For the upright between an assembly machine's table and its operator box, here is what is fixed. Heights are from the table's top.

The upright stands on a steel foot plate whose top is at 15.9 mm, and the two are coated as one unit. The box's swivel neck has a socket of 51 mm bore. It opens downward at 523 mm and ends at 563 mm. Two M8 set screws press in from its side at 545 mm. The box's middle is at 735 mm, and somebody may pull there with 200 N in any direction. The box should hardly move when its touchscreen is pressed. Five leads, in a bundle about 14 mm thick, must run from table to box without showing. We need twelve a year.

The leads have to be hidden and the socket is round, so the upright is a round tube. A 50.8 mm outside diameter slides into the 51 mm bore with 0.2 mm of play, which the set screws take up.

The length is 547.1 mm, from the foot plate to the socket's end. That fills all 40 mm of the socket and puts the set screws 18 mm below the tube's top, clear of its edge.

The wall is 3 mm. At the foot the pull gives 200 x 719 = 144,000 N mm. Over a section modulus of 5,090 mm³ that is 28 MPa, far below yield. The box moves about 1 mm under this pull, and much less under a finger. The wall also stands up to the set screws' points and takes the weld. The 44.8 mm bore leaves the leads ample room.

It is stock S235 tube, sawn square, welded to its foot and powder coated. The top 40 mm is masked and stays bare: powder adds 0.12 to 0.2 mm to the diameter, which would use up the play. Stock tube can also run 0.2 mm or more over size, so the top is tried in the neck before welding, and dressed down if it binds.

The part in CadQuery (millimetres):

```python
"""Mast. z = 0 is the tube's foot, 15.88 above the table's top; the heights in TABLE_Z and PENDANT_AT (the box's middle) count from the floor."""

import cadquery as cq

TABLE_Z = 750
CAP_T = 15.88
PENDANT_AT = cq.Vector(385, 90, 1485)
PENDANT_W = 300
MAST_D, MAST_WALL, NECK_H, NECK_SOCKET = 50.8, 3, 62, 40
MAST_L = PENDANT_AT.z - PENDANT_W / 2 - NECK_H + NECK_SOCKET - TABLE_Z - CAP_T

d = MAST_D
bore = MAST_D - 2 * MAST_WALL
length = MAST_L

result = cq.Workplane("XY").circle(d / 2).circle(bore / 2).extrude(length)
```
